As a truck's mast extends, its hoses and cables run over two pulleys near the top. One design should serve both.
- One pulley carries two 11 mm hoses and an 8 mm cable side by side. The other carries a 20 mm hose and a 5 mm cable.
- The 20 mm hose may not bend tighter than 90 mm inside.
- The pulley turns on a fixed steel stub of 24.9 mm, between a shoulder and a washer 40.5 mm apart.
- A cross plate 64 mm from the axis has a window 190 mm high, centred on the axis, for the pulley to stand in.
- Pull on the stub is up to 200 N, and the lines run at 0.16 m/s.
- Nobody will grease it. 600 a year.

The stiffest hose decides the groove: 180 mm in diameter, exactly its 90 mm bend radius. The window's corners lie 114 mm from the axis, so the flanges can be 220 mm across. That makes them 20 mm deep, enough to hide the thickest hose.

The wider set of lines adds up to 30 mm, and the groove is 34 mm wide. With two 3 mm flanges the pulley is 40 mm long and keeps 0.5 mm of end play on its stub.

Acetal runs dry on steel, so there is no bearing to buy or grease. The pressure in the bore is 200 N / (25 x 40 mm) = 0.2 MPa at about 0.02 m/s, which is very little. The bore is 25.1 mm, with a lead-in at both ends. Each pulley is turned from rod, a simple job at this number.

CAD program (CadQuery, mm):

```python
"""Hose pulley."""

import cadquery as cq

HOSE_R = 90
HOSE_PULLEY = [(220, 0), (220, 3), (2 * HOSE_R, 3), (2 * HOSE_R, 37), (220, 37), (220, 40)], [(27, 0), (25.1, 1), (25.1, 39), (27, 40)]


def half_section(outside, inside):
    """Half the section of a round piece, from rows of (diameter, z)."""
    corners = [(d / 2, z) for d, z in [*outside, *reversed(inside)]]
    return cq.Workplane("XZ").polyline(corners).close()


result = half_section(*HOSE_PULLEY).revolve(360, (0, 0, 0), (0, 1, 0))
```
